Design the floor of the open pot cupboard under a gas range. Measure from the cabinet's centreline, from the inner face of the side panels' front edges, and from the top of two cross channels that carry the floor.

- Side panels: inner faces 597.2 mm either side.
- Back panel: inner face 582.6 mm back.
- Channels: centred 39.2 and 444.2 mm back, 68 mm wide over their 12 mm brims. The brims must stay reachable from below for joining; the foremost starts 5.2 mm back.
- Two rear corner posts, 20 mm deep, stand on the floor piece against the back panel. Their feet are 63 mm up.
- The cabinet's bottom edge is 27 mm down.

It carries 41 kg of pots spread over it and is wiped wet. Cooks need 500 mm of flat depth. We build 1,000 a year.

The floor has to join three walls and two channels, and carry 41 kg. I fold it from one 1 mm sheet of stainless 430, which stands wet wiping and needs no form tool.

Between the channels' brims the sheet spans 337 mm. The spread load is 0.0006 N/mm², which gives about 51 MPa in bending, so 1 mm is enough without ribs.

Front and sides turn down 28 mm to the cabinet's bottom edge. The side skirts lie flat on the side panels, where they can be spot welded. The front skirt ends in a return of only 5 mm, because a longer one would cover the foremost brim and block the welding electrode.

At the rear the sheet steps up 62 mm to meet the posts' feet, runs back 23 mm and turns down 11 mm against the back panel as a weld lip. That leaves 556 mm of flat depth between the bends.

The part in CadQuery (millimetres):

```python
"""Shelf. z = 0 is its upper face, 1 mm above the channels' top; y = 0 lies 264.2 mm behind the inner face of the side panels' front edges.

BASE, SHELF and STEP_Z are heights above the ground.
"""

import cadquery as cq

WIDTH = 1200
FRONT = -265
BACK = 320
BASE = 105
SHELF = 133
T = 0.8
SHELF_T = 1
SIDE_X = WIDTH / 2 - 2
INNER_X = SIDE_X - T
SHELF_RETURN = 5  # leaves the welding electrode a way to the front brim of the base channel
STEP_Y = 295
STEP_Z = 195


def folded(workplane, points, t):
    """The section of a sheet, folded at right angles, that lies to the left of the line through the points."""
    p = [cq.Vector(*q) for q in points]
    ways = [(b - a).normalized() for a, b in zip(p, p[1:])]
    radii = [2 * t if u.cross(v).z > 0 else t for u, v in zip(ways, ways[1:])]
    left = [cq.Vector(-u.y, u.x) for u in ways]
    far = [q + (m + n) * (t / (1 + m.dot(n))) for q, m, n in zip(p, left[:1] + left, left + left[-1:])]
    back = [u * -1 for u in reversed(ways)]

    section = workplane.moveTo(far[0].x, far[0].y)
    for line, bends, along in ((p, radii, ways), (far[::-1], [3 * t - r for r in reversed(radii)], back)):
        section = section.lineTo(line[0].x, line[0].y)
        for corner, r, u, v in zip(line[1:], bends, along, along[1:]):
            start, end = corner - u * r, corner + v * r
            section = section.lineTo(start.x, start.y).tangentArcPoint((end.x, end.y), relative=False)
        section = section.lineTo(line[-1].x, line[-1].y)
    return section.close()


front, rear, low, step = FRONT + T, BACK - 2 * T, BASE - SHELF, STEP_Z - SHELF

shelf = folded(
    cq.Workplane("YZ"),
    [(rear, step - 11), (rear, step), (STEP_Y, step), (STEP_Y, 0), (front, 0), (front, low), (front + SHELF_RETURN, low)],
    SHELF_T,
).extrude(INNER_X - 3 * SHELF_T, both=True)

sides = folded(
    cq.Workplane("XZ", origin=(0, front + 3 * SHELF_T, 0)),
    [(INNER_X, low), (INNER_X, 0), (-INNER_X, 0), (-INNER_X, low)],
    SHELF_T,
).extrude(front - STEP_Y + 5 * SHELF_T)

result = shelf.union(sides)
```
